Carries the wrist of a small robot arm on one side only. Datum: wrist axis y; the forearm runs toward −x on its roll axis.

- Roll carrier: 35 mm, x −103 to −89. Flutes behind x −94.5 at 0, 45, 135, 180 and 315° from +y toward −z; M2 threads at x −91.75, ±y. Its servo reaches x −70.
- Wrist hub: 31 mm, y −22 to −29.5, with a 34 mm flange in front. Flutes at 0, 50, 130, 180 and 270° from +z toward −x; M2 threads at y −27, ±z. A 6 mm notch toward −x, from y −23.5 back, takes the cores.
- Flutes: radius 4, depth 1.2.
- The wrist's barrel is 39 mm across, y −20.5 to 30. The wrist swings 310°, and the farthest corner that passes the tube sweeps 57.9 mm about the axis; the tool flange reaches 60.7 mm and stops short of the tube.
- Three 1.2 mm cores run from servo to hub, unseen.
- Loads: 0.9 N m bending, 1.06 N m peak torque.
- 200 a year, indoors.

A hollow tube that flows into a one-sided bracket, with lead space throughout, suits printing. I make it in PA12 as one painted shell with 2 mm walls.

The tube is 39 mm across, which leaves 1.8 mm round the carrier's socket. From x −86 to −62 its side swells outward into a bracket between y −21 and −34. That depth holds the hub, and its round end follows the wrist's 39 mm barrel. A 9 mm radius at the bracket's root spreads the bending. A 6 mm notch leads the cores from the tube into the hub.

Lobes in both sockets take the torque; radial screws draw the parts home. Printing can't hold the lobes' 0.02 mm press, so they are printed with 0.3 mm of stock and broached to the modelled size after painting. The countersinks are then drilled 0.15 mm further from each socket's mouth than the threads, so that the screws pull.

The tube's end wall stands at x −59. The wrist's corner passes it with 1.1 mm. A wall at x −58 would leave only 0.1 mm; printed scatter of about 0.3 mm would use that up, and some wrists would strike it. There are still 9 mm behind the servo. The first pieces must be tried through the full swing.

The model, in build123d:

```python
"""Forearm."""

import math
from collections import namedtuple
from functools import cache
from itertools import accumulate, pairwise
from build123d import *

J5_SEAM, FOREARM = 47, 150  # the roll joint's seam and the wrist axis, from the elbow's axis
WALL = 2
GAP = 0.5
SEAM = 0.3
PLAY = 0.3
SINK = 0.2  # how far a countersunk head lies under a thin skin
WRIST_D = 39
SMALL_RING_W = 3
FOREARM_TOP, BLADE_IN, BLADE_OUT = -59, 21, 34  # the end of the forearm's tube, 1.1 clear of the wrist's corner, and the faces of its bracket
BLADE_ROOT, BLADE_RIM = 9, 1.5
BLADE_ROWS = [(-86, 19.5, 2), (-82, 19.9, 2.05), (-78, 22, 2.3), (-74, 27, 3), (-70, 31.3, 4.2), (-66, 33.4, 5.4), (-62, BLADE_OUT, 6)]  # x, reach, fullness; the last lies clear of the end wall's inner face
LEAD = 0.5
FLUTE_R, FLUTE_DEPTH, FLUTES, SMALL_CARRIER_FLUTES = 4, 1.2, (0, 50, 130, 180, 270), (0, 45, 135, 180, 315)
LOBE_PRESS = 0.02
CHIP_ROOM = 0.7
DRAW = 0.15
CARRIER_L = 10
FLANGE_Z = 1.5
SMALL_CARRIER_D = 35
SMALL_CARRIER_L = 14
SMALL_FLOOR = -8.5
SMALL_CARRIER_SCREW_Z = -11.25
SMALL_FLANGE = 34
SMALL_HUB_D = 31
SMALL_HUB_TOP = 9
SMALL_HUB_SCREW_Z = 6.5
SMALL_NOTCH = (6, 3)
SUNK = 2.24
DRAW_CLEAR = {2: 2.4, 2.5: 2.9}


def polar(r, angle):
    return r * math.cos(math.radians(angle)), r * math.sin(math.radians(angle))


def frame(origin, z, x):
    return Plane(origin, x_dir=x, z_dir=z).location


def radial(r, z, angles=(0, 180)):
    """Seats of screws that point at the z axis."""
    return [frame((*polar(r, a), z), (*polar(1, a), 0), (0, 0, 1)) for a in angles]


def rod(d, z0, z1, x=0, y=0):
    return Solid.make_cylinder(d / 2, z1 - z0, Plane((x, y, z0)))


def block(x0, x1, y0, y1, z0, z1):
    return Solid.make_box(x1 - x0, y1 - y0, z1 - z0, Plane((x0, y0, z0)))


def turned(profile):
    """A solid of revolution about z through (radius, z) corners."""
    with BuildPart() as part:
        with BuildSketch(Plane.XZ):
            Polygon(*profile, align=None)
        revolve(axis=Axis.Z)
    return part.part


def lobes(d, angles, mouth, end, lead=0.0, proud=0.0):
    """Round bars that reach FLUTE_DEPTH into a diameter d: the flutes of a carrier or hub, or with a lead-in the lobes of a link."""
    r = FLUTE_R + proud
    start = [(r - lead, mouth), (r, mouth + math.copysign(lead, end - mouth))] if lead else [(r, mouth)]
    bar = turned([(0, mouth), *start, (r, end), (0, end)])
    return [Rot(0, 0, a) * Pos(d / 2 - FLUTE_DEPTH + FLUTE_R, 0) * bar for a in angles]


def link_lobes(fit, stock=0.0):
    return lobes(fit.d, fit.angles, fit.mouth, fit.end, LEAD, LOBE_PRESS + stock)


def drawn(places, fit):
    """Where a link's countersinks lie, for screws at these seats."""
    return [Pos(0, 0, math.copysign(DRAW, fit.end - fit.mouth)) * place for place in places]


def socket(d, depth):
    """A printed bore below z = 0 with its lead-in."""
    r = (d + PLAY) / 2
    return turned([(0, 0), (r + SEAM, 0), (r, -SEAM), (r, -depth), (0, -depth)])


def seam_edges(shape, first, second):
    """The edges of a shape that lie on the skins of two bodies."""
    return [e for e in shape.edges() if all(skin.distance_to(e @ 0.5) < 0.01 for skin in (first.shell(), second.shell()))]


def cut(*bodies):
    add(list(bodies), mode=Mode.SUBTRACT)


def drawbore(places, fit, depth):
    with Locations(*drawn(places, fit)):
        CounterSinkHole(DRAW_CLEAR[fit.screw] / 2, SUNK * fit.screw / 2 + DRAW, depth, 90)


def lead_notch(width, floor, top, reach):
    """The way by which a lead leaves a hub sideways."""
    cut(block(-width / 2, width / 2, 0, reach, floor, top))


def hub_socket(flange, fit, seat, top, start):
    """Room for a hub, whose flange seats at z = seat, in a link whose face lies at z = start."""
    r, z = (fit.d + PLAY) / 2, max(start, seat)
    mouth = [(0, start), (flange, start), (flange, seat)] if start < seat else [(0, start)]
    cut(turned([*mouth, (r + SEAM, z), (r, z + SEAM), (r, top + PLAY), (0, top + PLAY)]) - link_lobes(fit))


def small_hub_socket(start, fit, screw_seats):
    hub_socket(SMALL_FLANGE / 2 + PLAY, fit, FLANGE_Z, SMALL_HUB_TOP, start)
    drawbore(screw_seats, fit, 6)


def small_carrier_socket(depth):
    """Behind the lobes at 45, 135 and 315 degrees stand lugs on which the carrier seats."""
    back, lug = -SMALL_CARRIER_L - WALL, SMALL_CARRIER_D / 2 - 2.2
    lugs = [Rot(0, 0, a) * block(lug, WRIST_D, -2, 2, back, -SMALL_CARRIER_L) for a in SMALL_CARRIER_FLUTES if a % 180]
    return socket(SMALL_CARRIER_D, depth) - link_lobes(SMALL_CASE_FIT) - lugs


X, Y, Z = Vector(1, 0, 0), Vector(0, 1, 0), Vector(0, 0, 1)
J5_CASE = frame((J5_SEAM - FOREARM, 0, 0), -X, Y)
J6_CASE = J6_HUB = frame((0, GAP - BLADE_IN, 0), -Y, Z)
WRIST_SEAT_R = WRIST_D / 2 - SINK
BLADE_SEAT_R = 17.3
SMALL_CARRIER_SEATS = radial(WRIST_SEAT_R, SMALL_CARRIER_SCREW_Z)
BLADE_SEATS = radial(BLADE_SEAT_R, SMALL_HUB_SCREW_Z)
Fit = namedtuple("Fit", "d angles mouth end screw")
SMALL_CASE_FIT = Fit(SMALL_CARRIER_D, SMALL_CARRIER_FLUTES, SMALL_FLOOR - PLAY, CHIP_ROOM - SMALL_CARRIER_L, 2)
SMALL_HUB_FIT, ELBOW_FIT = (Fit(SMALL_HUB_D, FLUTES, z + PLAY, SMALL_HUB_TOP + PLAY - CHIP_ROOM, 2) for z in (FLANGE_Z, GAP + SMALL_RING_W))


def forearm_body(wall):
    """The forearm: a tube that swells on one side into a flat bracket with a round end."""
    r = WRIST_D / 2 - wall

    def section(x, reach, n):
        full = lambda v: math.copysign(abs(v) ** (2 / n), v) * (abs(v) > 1e-9)
        spots = [Vector(x, (wall - reach) * full(s), r * full(c)) for c, s in (polar(1, a) for a in (0, 5, 20, 45, 70, 85, 90, 95, 110, 135, 160, 175, 180))]
        side = Edge.make_spline(spots, [-Y, Y], parameters=[0, *accumulate((b - a).length for a, b in pairwise(spots))], scale=False)
        return Wire([side, Edge.make_three_point_arc((x, 0, -r), (x, r, 0), (x, 0, r))])

    first, last = BLADE_ROWS[0], BLADE_ROWS[-1]
    end = Face(section(0, *last[1:])) & block(-1, 1, -50, 50, 0, 50)
    with BuildPart() as part:
        add(Solid.extrude(Face(section(*first)), (J5_SEAM - FOREARM - first[0], 0, 0)))
        add(Solid.make_loft([section(*row) for row in BLADE_ROWS]))
        add(Solid.extrude(Face(section(*last)), (-last[0], 0, 0)))
        if not wall:
            add(Solid.revolve(end.face(), 180, Axis.Y))
        whole = part.solid()
        with BuildSketch() as fork:
            with Locations((FOREARM_TOP - wall, -BLADE_IN - wall)):
                Rectangle(100, 50, align=Align.MIN)
            fillet(fork.vertices().group_by(Axis.X)[0].sort_by(Axis.Y)[0], BLADE_ROOT + wall)
        hollow = extrude(amount=30, both=True, mode=Mode.SUBTRACT)
        if not wall:
            fillet(seam_edges(part.part, whole, hollow.solid()), BLADE_RIM)
    return part.part


@cache
def make_forearm():
    with BuildPart() as part:
        add(forearm_body(0))
        cut(forearm_body(WALL) - [J6_HUB * rod(WRIST_D - 3, 0, BLADE_OUT - BLADE_IN + 1), J5_CASE * rod(WRIST_D, -SMALL_CARRIER_L - WALL, 1)])
        with Locations(J5_CASE):
            cut(small_carrier_socket(2 * CARRIER_L))
            drawbore(SMALL_CARRIER_SEATS, SMALL_CASE_FIT, 4)
        with Locations(J6_HUB):
            small_hub_socket(GAP, SMALL_HUB_FIT, BLADE_SEATS)
            lead_notch(*SMALL_NOTCH, SMALL_HUB_TOP, WRIST_D / 2 + GAP)
    return part.part


result = make_forearm()
```
